A servo motor's tail and its cables stick out of the back of a machine column, and we want them covered. You have the main sheet; two flat side sheets, each 1.5 mm thick, close its ends and bring the width to 460 mm.

Heights are from the floor, depths from the column's rear wall. The opening is 360 mm wide and runs from 490 to 1,060. Cable loops reach 155 mm deep at about 700 high and fall back towards the wall below that. Don't go deeper than 200. The wall has M6 threads at 428 and 1,115 high, at the middle and 180 mm to each side. A lid begins at 1,130 above, and a connector plate ends at 405 below. Fitters need hand room over its sockets, which sit at 345.

Welding dust falls on it. It comes off for service. 100 a year.

The sheet only has to span and keep dust off, so 1.5 mm DC01 will do. It is laser cut in one strip, 457 mm wide, and bent four times. With the side sheets that makes 460.

From the top, a flange lies on the wall, the roof runs out at 1,100 high, and the back drops 532 mm. The outside depth is 160 mm, so the inner face lies at 158.5 and clears the cable loops.

The underside then slopes back to the wall at 38° and meets it at 443. The cables fall back there too, so a square bottom would only take hand room from the sockets below.

Both flanges are 25 mm high and end at 1,125 and 418, clear of the lid and the connector plate. Each has three 8 mm holes over the M6 threads. The 2 mm of play takes up the errors of bending and welding.

CAD program (build123d, mm):

```python
"""Rear cover. x is the depth from the column's rear wall, y the height from the roof's top, which lies 1,100 above the floor, and z runs across the width."""

import math
from build123d import *

lid_hole = 8
hood_t, hood_w, hood_d, hood_top, hood_back_h, hood_slope = 1.5, 460, 160, 1100, 532, 38
hood_flange, hood_screw_edge, hood_screw_pitch = 25, 10, 180
hood_h = hood_back_h + hood_d * math.tan(math.radians(hood_slope))
hood_screw_zs = (hood_top + hood_flange - hood_screw_edge, hood_top - hood_h - hood_flange + hood_screw_edge)


def polar(radius, angle):
    return radius * math.cos(math.radians(angle)), radius * math.sin(math.radians(angle))


hood_screws = [(k * hood_screw_pitch, z) for z in hood_screw_zs for k in (-1, 0, 1)]


def strip_section(start, heading, legs, t):
    """The edge of a bent strip. Legs are straight lengths and bends (angle, inner radius); the metal lies left of the path."""
    at, way, sides = Vector(*start), Vector(*polar(1, heading)), ([], [])
    for leg in legs:
        left = way.rotate(Axis.Z, 90)
        if isinstance(leg, tuple):
            angle, radius = leg
            centre = at + left * (radius + t if angle > 0 else -radius)
            for side, edge in zip(sides, (at, at + left * t)):
                side.append(Edge.make_three_point_arc(*(centre + (edge - centre).rotate(Axis.Z, angle * f) for f in (0, 0.5, 1))))
            at, way = centre + (at - centre).rotate(Axis.Z, angle), way.rotate(Axis.Z, angle)
        else:
            for side, edge in zip(sides, (at, at + left * t)):
                side.append(Edge.make_line(edge, edge + way * leg))
            at += way * leg
    with BuildSketch() as section:
        with BuildLine():
            add(sides[0] + sides[1])
            Line(sides[0][0] @ 0, sides[1][0] @ 0)
            Line(sides[0][-1] @ 1, sides[1][-1] @ 1)
        make_face()
    return section.sketch


hood_turn = 90 - hood_slope
hood_half = math.tan(math.radians(hood_turn / 2))
hood_knee = 2 * hood_t
hood_strip = ((hood_t, -hood_h - hood_flange), 90,
              [hood_flange + hood_t * (math.tan(math.radians(hood_slope)) - hood_half), (-hood_turn, hood_t),
               hood_d / math.cos(math.radians(hood_slope)) - hood_t * (3 * hood_half + 1 / math.sin(math.radians(hood_turn))), (hood_turn, hood_t),
               hood_back_h - hood_knee * (1 + hood_half), (90, hood_t), hood_d - 2 * hood_knee, (-90, hood_t), hood_flange - hood_t], hood_t)

with BuildPart() as cover:
    extrude(strip_section(*hood_strip), amount=hood_w / 2 - hood_t, both=True)
    with BuildSketch(Plane.YZ):
        with Locations(*[(z - hood_top, y) for y, z in hood_screws]):
            Circle(lid_hole / 2)
    extrude(amount=hood_t, mode=Mode.SUBTRACT)

result = cover.part
```
